A pallet lift's deck has two chains that carry pallets in and out, and it needs a guide along each side. Take the top of the carriage's sills as height zero and the deck's middle as the other datum. The chains' top is at 176 mm. Pallets weigh up to 1500 kg and are 1200 mm across the deck and 1000 mm along it, and those that run askew rub along the guide at 0.2 m/s.

The guide stands on two sills with M10 holes 660 mm from the middle across the deck and 645 mm each way along it. The carriage is 1340 mm long here, and its posts begin 770 mm out.

Each guide also holds M18 x 1 sensors at 195 mm height. One looks past the pallet's end, 540 mm from the middle. On one side a second sees the pallet itself, 250 mm the other way. The overhang sensors stand at opposite ends of the two guides. We need 80 a year.

Bent sheet does three jobs here: rubbing face, foot and sensor mount. The guide is a channel of 3 mm S235, 230 mm high with 50 mm flanges, laser cut and bent. Its smooth back faces the pallet and its flanges point outward, so no flange edge can catch a load. Square ends still would: a pallet that comes in more than 30 mm off line runs into them. So each end has a lead-in: the back is slit 30 mm deep at 150 mm height and again just under the top flange, the tongue between the slits is bent 15 mm outward, and the flange above it is trimmed to the same slant and welded to it. That takes in a pallet up to 45 mm off line; one further off still hits the end. Left free, the tongue would fold: the push of 2.9 kN worked out below, at its tip, would stress it to over 700 N/mm². The flange's outer edge keeps its full length, for the stops named below.

The bolt holes lie 30 mm behind the back. That puts the back 630 mm from the middle and leaves a pallet 30 mm on each side. The top stands 54 mm above the chains, high enough to meet a pallet's lower edge. The flanges end at 680 mm, well clear of the posts.

On its foot alone, the guide is too weak to steer a full pallet. At a friction of 0.2 it takes about 2.9 kN to push 1500 kg across the chains. At 176 mm height that puts about 520 N m on the foot, or 260 N/mm² even if all 1340 mm of the sheet shared it, and S235 yields at 235. Only two bolts hold the foot, so it folds far sooner. The carriage's designer is therefore asked for four stops of 50 x 50 x 3 tube behind each guide, for the top flange's edge to rest against. Three are 90 mm long and welded to the posts at 230 mm height. These posts stand 645 mm each way along the deck, and 240 mm from the middle toward the overhang sensor.

Those three alone would leave a gap of 885 mm, in which the push could stress the flange to about 330 N/mm². So the fourth stands in that gap: 255 mm high, welded upright on the carriage's idler beam 125 mm from the middle, away from the overhang sensor, with its near face 680 mm out. The guide's foot ends there too, so that face is bevelled at its lower edge and its weld ground flush. The push stresses its foot to under 100 N/mm². The widest gap is then 520 mm. The full push in its middle makes 383 N m, and the top flange with 45 mm of the back has a section modulus of 1950 mm³, so the stress is about 196 N/mm², below yield. No full pallet may go on the deck until all four stops are in place.

The sensor holes are tapped in the sheet, and a thin nut locks each sensor. Both guides have both holes. Turned end for end, the same piece then serves either side with its overhang sensor at the right end, and one hole stays empty.

The part in FreeCAD (millimetres):

```python
"""Deck side guide.

x runs along the deck from its middle. y = 0 is the guide's back, 630 from the deck's middle, and +y points outward.
z = 0 is half the guide's height, 115 above the top of the sills.
"""

import FreeCAD as App
import Part
from FreeCAD import Vector

SIDES = (-1, 1)
SQUARE = (50, 50, 3)
TUBE = SQUARE[0]
CLEAR = {6: 6.6, 8: 9, 10: 11, 12: 13.5, 14: 15.5, 16: 17.5, 20: 21}
SENSOR_D = 18
CAR_W = 1340
SIDE_GUIDE_H = 230
SIDE_GUIDE_D = 50
SIDE_GUIDE_T = 3
SIDE_GUIDE_LEAD = (30, 15, 150)  # lead-in at each end: length, way outward, height at which it begins
EYE_AT = (540, 195)
LOAD_EYE = -250  # sees that the deck is taken


def rounded(length, h, d, y, r):
    """Bar from y to d, its two long edges at y rounded."""
    bar = Part.makeBox(length, d - y, h, Vector(-length / 2, y, -h / 2))
    edges = [e for e in bar.Edges if abs(e.CenterOfMass.x) < 1e-6 and abs(e.CenterOfMass.y - y) < 1e-6]
    return bar.makeFillet(r, edges)


def channel(length, h, d, t):
    """A channel of bent sheet: its back on y = 0, its flanges toward +y."""
    return rounded(length, h, d, 0, 2 * t).cut(rounded(length, h - 2 * t, d, t, t))


def both(*values):
    return [side * v for v in values for side in SIDES]


def slant(length, side, k, y=0):
    """Point on a lead-in's face, or y behind it: k = 0 where it leaves the back, k = 1 at the guide's end."""
    lead, out, _ = SIDE_GUIDE_LEAD
    return side * (length / 2 + (k - 1) * lead), k * out + y


def prism(points, z, height):
    """Upright prism on the given x, y points, from z up."""
    corners = [Vector(x, y, z) for x, y in points]
    return Part.Face(Part.makePolygon(corners + corners[:1])).extrude(Vector(0, 0, height))


length = CAR_W
bolts = both((CAR_W - TUBE) / 2)
eyes = [EYE_AT[0], LOAD_EYE]
lead, out, low = SIDE_GUIDE_LEAD
behind = SIDE_GUIDE_T * Vector(lead, out, 0).Length / lead  # the slanted sheet's thickness, measured along y
low_z = low - SIDE_GUIDE_H / 2

guide = channel(length, SIDE_GUIDE_H, SIDE_GUIDE_D, SIDE_GUIDE_T)

# trims the back and the top flange to the slant
guide = guide.cut([
    prism([slant(length, side, -1), slant(length, side, 2), slant(length, side, 2, -3 * out)], low_z, SIDE_GUIDE_H)
    for side in SIDES
])

# the tongues, welded to the flange's underside
tongues = [
    prism(
        [slant(length, side, 0.1), slant(length, side, 1), slant(length, side, 1, behind), slant(length, side, -0.1, behind)],
        low_z,
        SIDE_GUIDE_H - SIDE_GUIDE_T - low,
    )
    for side in SIDES
]
guide = guide.fuse(tongues).removeSplitter()

holes = [Part.makeCylinder(CLEAR[10] / 2, SIDE_GUIDE_T, Vector(x, 30, -SIDE_GUIDE_H / 2)) for x in bolts]
holes += [
    Part.makeCylinder(SENSOR_D / 2, SIDE_GUIDE_T, Vector(x, 0, EYE_AT[1] - SIDE_GUIDE_H / 2), Vector(0, 1, 0))
    for x in eyes
]

result = guide.cut(holes)
Part.show(result)
```
